We need a shelf for the flight electronics behind the wing of a drone. About 0.3 kg sits on it, so 3.8 g makes only 11 N.

Measure x from the centre line and y from the nose; the underside is at z 284. It fits between bulkheads at y 904 and 1,290, whose slots, 4.2 mm high, take two 24 mm tabs at x ±25, 4 mm deep. The skin is at least 90 mm from the centre.

M3 fixings:
- signal board: x ±43, y 996 and 1,036
- four autopilot dampers: x ±29, y 1,057 and 1,143
- four regulators: x ±18 and ±54, y 1,159 and 1,209
- radio: x 57, y 1,069 and 1,131; its case reaches x 73
- receiver: x -57, y 1,078 and 1,122

Nuts under the regulators, radio and receiver have 9 mm flanges. One signal lead drops through at x 6, y 950. Yearly need: 120.

With 11 N on it, strength does not size this deck. It has to hold 20 screws in the right places and tie two bulkheads together. I use 4 mm plywood cut by laser: stiff enough, light, and all the holes come in one cut.

It does not need to reach the skin. Straight edges from 140 mm wide in front to 156 mm behind put wood under the whole radio case, which ends at x 73 where the deck ends at about 74.

Between the groups of screws I take material out. A 112 x 56 mm window at y 945 lets the signal lead down, and there is another at y 1,248. An 80 x 62 mm window between the dampers leaves 10 mm of wood to their holes, and a 66 x 32 mm slot lies under the board. The rear window stays 9 mm from the regulator holes, so the nut flanges have a full seat.

CAD program (build123d, mm):

```python
"""Rear deck. x and y as in the drone; z = 0 is the underside, at z 284 in the drone."""

from build123d import *

PLY = 4
TAB = 24
FRAMES = [  # y; windows as width, height, z
    (90, [(130, 90, 240)]), (500, [(240, 76, 234), (146, 84, 348)]), (900, [(200, 94, 223), (140, 90, 350)]),
    (1290, [(90, 26, 260), (80, 16, 303), (110, 46, 364)]), (1520, [(60, 18, 301), (80, 42, 362)])]
DECKS = {"floor": (0, 178, 30), "wing": (1, 284, 60), "rear": (2, 284, 25)}  # the frame ahead, z, x of its tabs
POWER_BOARD = (206, 90, 2.4)
POWER_SCREWS = [(0, -39), (-97, -39), (97, -39), (-97, 12), (97, 12), (-20, 39), (20, 39)]
SIGNAL_BOARD, SIGNAL_BOARD_Y = (96, 50, 1.6), 1016
BOARD_MARGIN = 5
TRAY_Y = 1100
DAMPERS = (58, 86)
BOXES = {  # bought electronics on two ears: width, length, height, places
    "regulator": (24, 40, 12, [(x, 1184) for x in (-54, -18, 18, 54)]), "radio": (32, 52, 14, [(57, TRAY_Y)]), "receiver": (20, 34, 9, [(-57, TRAY_Y)]),
    "airspeed": (22, 26, 12, [(0, 123)])}
EAR = (5, 2)  # hole beyond the case, thickness
CLEAR = {2.2: 2.5, 2.9: 3.2, 3: 3.4, 4: 4.5, 6: 6.6}


def steps(a, b, count):
    return [a + (b - a) * k / count for k in range(count + 1)]


def corners(width, length):
    return [(i * width / 2, j * length / 2) for j in (-1, 1) for i in (-1, 1)]


FLOOR_TOP, DECK_TOP = DECKS["floor"][1] + PLY, DECKS["rear"][1] + PLY


def board_holes(board):
    return POWER_SCREWS if board == POWER_BOARD else corners(board[0] - 2 * BOARD_MARGIN, board[1] - 2 * BOARD_MARGIN)


def box_places(name):
    return [Pos(x, y, FLOOR_TOP if name == "airspeed" else DECK_TOP) for x, y in BOXES[name][3]]


def box_screws(name):
    return [place * Pos(0, end * (BOXES[name][1] / 2 + EAR[0]), EAR[1]) for place in box_places(name) for end in (-1, 1)]


def deck_ends(name):
    ahead = DECKS[name][0]
    return FRAMES[ahead][0] + PLY, FRAMES[ahead + 1][0]


def deck_outline(name, half_widths):
    """A deck between its two frames, with two tabs at each end."""
    x, (y0, y1) = DECKS[name][2], deck_ends(name)
    edge = list(zip(half_widths, steps(y0, y1, len(half_widths) - 1)))
    with BuildSketch() as deck:
        with BuildLine():
            Spline(*edge) if len(edge) > 2 else Line(*edge)
            Polyline(edge[-1], (0, y1), (0, y0), edge[0])
        make_face()
        with Locations((x, y0), (x, y1)):
            Rectangle(TAB, 2 * PLY)
        mirror(about=Plane.YZ)
    return deck.sketch


with BuildPart() as deck:
    with BuildSketch():
        add(deck_outline("rear", [70, 78]))
        with Locations((0, 945), (0, 1248)):
            RectangleRounded(112, 56, 20, mode=Mode.SUBTRACT)
        with Locations((0, TRAY_Y)):
            RectangleRounded(80, 62, 12, mode=Mode.SUBTRACT)
            with Locations(*corners(*DAMPERS)):
                Circle(CLEAR[3] / 2, mode=Mode.SUBTRACT)
        with Locations((0, SIGNAL_BOARD_Y)):
            SlotOverall(66, 32, mode=Mode.SUBTRACT)
            with Locations(*board_holes(SIGNAL_BOARD)):
                Circle(CLEAR[3] / 2, mode=Mode.SUBTRACT)
        with Locations(*((p.position.X, p.position.Y) for name in BOXES if name != "airspeed" for p in box_screws(name))):
            Circle(CLEAR[3] / 2, mode=Mode.SUBTRACT)
    extrude(amount=PLY)

result = deck.part
```
